Under the power hull of an inspection ROV is a bay 207 mm long between two bulkheads. Fill it with four identical buoyancy blocks in a row, 120 blocks a year, for 10 N of lift together in sea water at up to 300 m (3.0 MPa).

Datum: the hull's axis. The hull is 160 mm in diameter, and the blocks are fixed to it from below, before the frame sides go on. Its end caps reach 12 mm in from each bulkhead and must still part from the tube between them.
- Frame sides: inner faces 65 mm either side of the axis, top edges 84 mm below it.
- Above those edges the shell leaves 82 mm each side at 78 mm below the axis, and more higher up.
- Other parts fill the space from 121 mm below the axis downward.
- Hull screws lie 19 mm in from each bulkhead, at 45° below the horizontal on both sides. A key must reach them with the blocks in place. The frame, with hull and blocks, is lifted out of the shell first.

Four blocks of 50 mm take 200 of the 207 mm, with gaps for tolerance. Rigid foam of 250 kg/m³ is routed from slab to one section.

The section is stepped. Its lower part is 126 mm wide and sits between the frame sides with 2 mm each side. From 78 mm below the axis it widens to 162 mm and passes over their top edges. The step's flat lies 6 mm above them, but the 9 mm radius in its corner comes within 1.4 mm of their inner corners. The hollow has a radius of 80.1 mm, for a thin bond line. Glue goes on the tube alone: the outer 10 mm of the first and last blocks lie over the end caps and stay dry, or the hull would not open. The block stops 24 mm below the axis, short of the hull's widest point, so it can be pushed on from below.

Two 12 mm holes run out at 45° for the key, 17 mm from one face. With the first block 2 mm off its bulkhead they meet the screws; the last block is turned round. The middle two have the holes without needing them, which keeps one part. Each lifts 0.38 x 0.775 x 9.81 = 2.9 N.

CAD program (build123d, mm):

```python
"""Bilge float.

The section is drawn in x across the vehicle and y up from under its skids, so the hull's axis lies at y = 246. z runs along the hull from one face.
"""

from collections import namedtuple
from math import cos, radians, sin
from build123d import *

AXIS_Z = 246  # height of the hull's axis
Hull = namedtuple("Hull", "r wall bore inner flange plate length")  # bore: radius at the seals
POWER_HULL = Hull(80, 5, 75, 62, 12, 16, 183)
HULL_SCREW_AT = 7
DIAGONALS = (45, 135, 225, 315)
MID_T = 10
FRAME_HALF = 65
MID_X = 356
POWER_X = MID_X + MID_T
BILGE_FLOAT_XS, BILGE_FLOAT_ZS, BILGE_FLOAT_T = (368, 419, 470, 521), (126, 164, 222), 50
Bore = namedtuple("Bore", "at along d depth tap thread sink ream through", defaults=(0, 0, 0, False, False))


def polar(r, angle):
    return r * cos(radians(angle)), r * sin(radians(angle))


def plain(at, along, d, depth, sink=0, ream=False):
    return Bore(at, along, d, depth + 1, sink=sink, ream=ream, through=True)


def cutters(bores):
    """What drill, tap and countersink take away."""
    solids = []
    for b in bores:
        r = (b.tap or b.d) / 2
        mouth = [(b.sink / 2, 0), (r, b.sink / 2 - r)] if b.sink else [(r, 0)]
        thread = [(r, b.thread), (b.d / 2, b.thread)] if b.tap else []
        point = [(b.d / 2, b.depth), (0, b.depth + 0.3 * b.d)]
        with BuildPart() as cutter:
            revolve(half_section([(0, 0), *mouth, *thread, *point]), Axis.Z)
        solids.append(Plane(b.at, z_dir=b.along) * cutter.solid())
    return solids


def chamfered(points):
    """The corners of a closed outline; a third number is the chamfer at that corner."""
    out = []
    for before, corner, after in zip([points[-1], *points], points, [*points[1:], points[0]]):
        here = Vector(corner[:2])
        ends = [here + (Vector(p[:2]) - here).normalized() * corner[2] for p in (before, after)] if len(corner) > 2 else [here]
        out += [(p.X, p.Y) for p in ends]
    return out


def outline(points, plane=Plane.XY):
    """A closed outline; a third number is the radius at that corner."""
    turn = sum(a[0] * b[1] - b[0] * a[1] for a, b in zip(points, [*points[1:], points[0]]))
    with BuildSketch(plane) as sketch:
        Polygon(*[p[:2] for p in points[::1 if turn > 0 else -1]], align=None)
        for x, y, *radius in points:
            if any(radius):
                fillet(sketch.vertices().sort_by_distance((x, y))[0], radius[0])
    return sketch.sketch


def half_section(profile, grooves=()):
    """Half the section of a turned piece: corners (r, z, chamfer) and grooves (root r, mouth r, from, to)."""
    with BuildSketch(Plane.XZ) as sketch:
        add(outline(chamfered(profile)))
        for root, mouth, start, end in grooves:
            with Locations(((root + mouth) / 2, (start + end) / 2)):
                Rectangle(abs(mouth - root), end - start, mode=Mode.SUBTRACT)
    return sketch.sketch


def both_flanks(half):
    return [*half, *[(-y, z, *r) for y, z, *r in half[::-1]]]


BILGE_BORES = [plain((y, AXIS_Z + z, POWER_X + POWER_HULL.flange + HULL_SCREW_AT - BILGE_FLOAT_XS[0]), (*polar(1, a), 0), 12, 36)
               for a in DIAGONALS[2:] for y, z in [polar(POWER_HULL.r - 0.5, a)]]  # for a key to the hull's screws


def bilge_float_plan():
    low, step, high = BILGE_FLOAT_ZS
    with BuildSketch() as plan:
        add(outline(both_flanks([(FRAME_HALF - 2, low, 4), (FRAME_HALF - 2, step + 4, 9), (81, step + 4, 4), (81, high)])))
        with Locations((0, AXIS_Z)):
            Circle(POWER_HULL.r + 0.1, mode=Mode.SUBTRACT)
    return plan.sketch


with BuildPart() as block:
    extrude(bilge_float_plan(), BILGE_FLOAT_T)
    add(cutters(BILGE_BORES), mode=Mode.SUBTRACT)

result = block.part
```
